Design the right-hand wall between a robot's electronics and its dusty, wet wheels and dampers. Frame: x = 0 on the centre plane, right negative; y rearward; z from the floor.

- Deck top at z = 236. M4 screws at x = -102, y = ±135 and ±216. Tray spacers with 7 mm spigots at x = -102, y = ±60. Posts of 18 mm at x = -100, y = -13 and 238.
- Front plate: rear face y = -281, M4 screws at x = -103, z = 256 and 312.
- Rear panel: inner face y = 314, M4 screw at x = -124, z = 345. Its 3 mm foot covers y = 248 to 274, then it leans back to y = 317 at z = 290.
- Shell: inside at z = 386.8, falling 14° forward of y = -76, with 10 mm foam tape to squeeze by 2 to 3 mm.

The tray reaches x = -109; damper feet start at x = -120.9. It carries only itself. 60 a year.

The wall carries almost nothing, so 1 mm 5052-H32 is enough; it bends well at a 1 mm inside radius, and 60 a year don't pay for a press tool. Its outer face stands at x = -114, between tray and damper feet.

Three flanges fix it. The foot turns inward by 19 mm under the tray, with four 4.5 mm screw holes and two 7.2 mm holes for the spacers' spigots. It is notched round the front post and ends 2 mm before the rear one. The front flange also turns inward and has two 5.4 mm holes for M4 clinch nuts, because nobody can hold a loose nut behind it. At the rear a 36 mm high lug turns outward, to reach the screw at x = -124.

The top edge follows the shell 7.4 mm below its inside, which squeezes the tape by 2.6 mm. The lower rear corner is cut away over the panel's foot and slope.

The tape seals only the top edge. Elsewhere the bends and clearances leave slits: 2 mm under the wall behind the foot, up to 3.5 mm at the lower front corner, 0.5 mm over the panel's foot, up to 2.8 mm along its slope, and 2 mm at its upright above and below the lug. Dust and water would come in there, so all these seams get a bead of polyurethane sealer once wall, front plate and panel are screwed down. Whoever takes the panel or the wall off has to cut the bead, and lay a new one afterwards.

The model, in CadQuery:

```python
"""Bay wall right. The bead of sealer along deck, front plate and rear panel is not drawn."""

from math import cos, radians, sqrt, tan
import cadquery as cq

CLEAR = {3: 3.4, 4: 4.5, 5: 5.5, 6: 6.6, 8: 8.4, 10: 10.2}
CLINCH = {4: (5.4, 7.9, 2), 5: (6.4, 8.7, 2)}  # hole, body, height
SHEET = 3
DECK_TOP = 236
DECK_BOLT_X, DECK_BOLT_YS, TRAY_BOLT_Y = 102, (135, 216), 60
BAY_HALF, BAY_FRONT, BAY_T, BAY_FLANGE, BAY_GAP = 114, -282, 1, 19, 0.5  # the walls round the electrics
BAY_FRONT_BOLTS, BAY_REAR_BOLT, BAY_LUG, BAY_TAPE = (103, (256, 312)), (124, 345), 36, (8, 10, 2.6)  # x and z; tape: width, height, squeeze
SHELL_TOP = 390
SHELL_T = 3.2
CREASE_Y = -76
NOSE_SLOPE = 14
SPACER_SPIGOT = (7, 1.8)
POST_D = 18
POSTS = [(side * 100, y) for y in (-13, 238) for side in (-1, 1)]
PANEL_FOOT = (248, 274)
PANEL_Y = 317
PANEL_KNEE = 290


def four(x, y):
    return [(-x, -y), (x, -y), (x, y), (-x, y)]


def bent(t, start, corner, end, on):
    """The section of sheet, t thick to the left of the line, with one square bend to the left; the inside radius is t."""
    a, b, c = cq.Vector(*start), cq.Vector(*corner), cq.Vector(*end)
    u, v = (b - a).normalized(), (c - b).normalized()
    centre = b + (v - u) * (2 * t)
    middle = (u - v) * (t / sqrt(2))

    def xy(p):
        return p.x, p.y

    return (
        on.moveTo(*xy(a))
        .lineTo(*xy(centre - v * (2 * t)))
        .threePointArc(xy(centre + middle * 2), xy(centre + u * (2 * t)))
        .lineTo(*xy(c))
        .lineTo(*xy(c - u * t))
        .lineTo(*xy(centre + u * t))
        .threePointArc(xy(centre + middle), xy(centre - v * t))
        .lineTo(*xy(a + v * t))
        .close()
    )


DECK_BOLTS = [at for y in DECK_BOLT_YS for at in four(DECK_BOLT_X, y)]
TRAY_BOLTS = four(DECK_BOLT_X, TRAY_BOLT_Y)


def below_shell(drop):
    """y and z of the line that runs so far under the shell's top, from the bay's front to its rear."""
    inset, slope = SHELL_T + drop, radians(NOSE_SLOPE)
    nose = lambda y: (y, SHELL_TOP - inset / cos(slope) - (CREASE_Y - y) * tan(slope))
    return nose, (CREASE_Y + inset * tan(slope / 2), SHELL_TOP - inset)


def make_bay_wall_left():
    """It stands on the deck between electrics and dampers, and is drawn in place. Flanges go to the deck, the bay's front and the rear panel."""
    t, bend, (nose, crease), (post_x, post_y) = BAY_T, 2 * BAY_T, below_shell(BAY_TAPE[1] - BAY_TAPE[2]), POSTS[1]
    front, rear, foot, lip, end = BAY_FRONT + t, PANEL_Y - SHEET, DECK_TOP + bend, BAY_HALF - BAY_FLANGE, POSTS[-1][1] - POST_D / 2 - 2
    sill, knee, (lug_x, lug_z) = DECK_TOP + SHEET + BAY_GAP, PANEL_KNEE + SHEET, BAY_REAR_BOLT

    side = (
        cq.Workplane("YZ", origin=(BAY_HALF - t, 0, 0))
        .polyline([
            (front + bend, foot), (PANEL_FOOT[0] - 1, foot), (PANEL_FOOT[0] - 1, sill), (PANEL_FOOT[1] - SHEET, sill),
            (rear - bend, knee), (rear - bend, crease[1]), crease, nose(front + bend),
        ])
        .close()
        .extrude(t)
    )
    deck_flange = bent(
        t, (lip, DECK_TOP), (BAY_HALF, DECK_TOP), (BAY_HALF, sill), on=cq.Workplane("XZ", origin=(0, end, 0))
    ).extrude(end - front - 3 * bend)
    front_flange = bent(
        t, (lip, front), (BAY_HALF, front), (BAY_HALF, front + 2 * bend), on=cq.Workplane("XY", origin=(0, 0, sill))
    ).extrude(nose(front)[1] - t - sill)
    rear_lug = bent(
        t, (BAY_HALF + BAY_FLANGE, rear), (BAY_HALF - t, rear), (BAY_HALF - t, rear - 2 * bend),
        on=cq.Workplane("XY", origin=(0, 0, lug_z - BAY_LUG / 2)),
    ).extrude(BAY_LUG)

    deck = cq.Workplane("XY", origin=(0, 0, DECK_TOP))
    post_slot = deck.center(post_x - POST_D / 2, post_y).slot2D(2 * POST_D + 1, POST_D + 1).extrude(t)
    deck_holes = deck.pushPoints([at for at in DECK_BOLTS if at[0] > 0]).circle(CLEAR[4] / 2).extrude(t)
    tray_holes = deck.pushPoints([at for at in TRAY_BOLTS if at[0] > 0]).circle((SPACER_SPIGOT[0] + 0.2) / 2).extrude(t)
    front_holes = (
        cq.Workplane("XZ", origin=(0, front, 0))
        .pushPoints([(BAY_FRONT_BOLTS[0], z) for z in BAY_FRONT_BOLTS[1]])
        .circle(CLINCH[4][0] / 2)
        .extrude(-t)
    )
    rear_hole = cq.Workplane("XZ", origin=(0, rear, 0)).center(lug_x, lug_z).circle(CLINCH[4][0] / 2).extrude(t)

    return (
        side.union(deck_flange)
        .union(front_flange)
        .union(rear_lug)
        .cut(post_slot)
        .cut(deck_holes)
        .cut(tray_holes)
        .cut(front_holes)
        .cut(rear_hole)
    )


result = make_bay_wall_left().mirror("YZ")
```
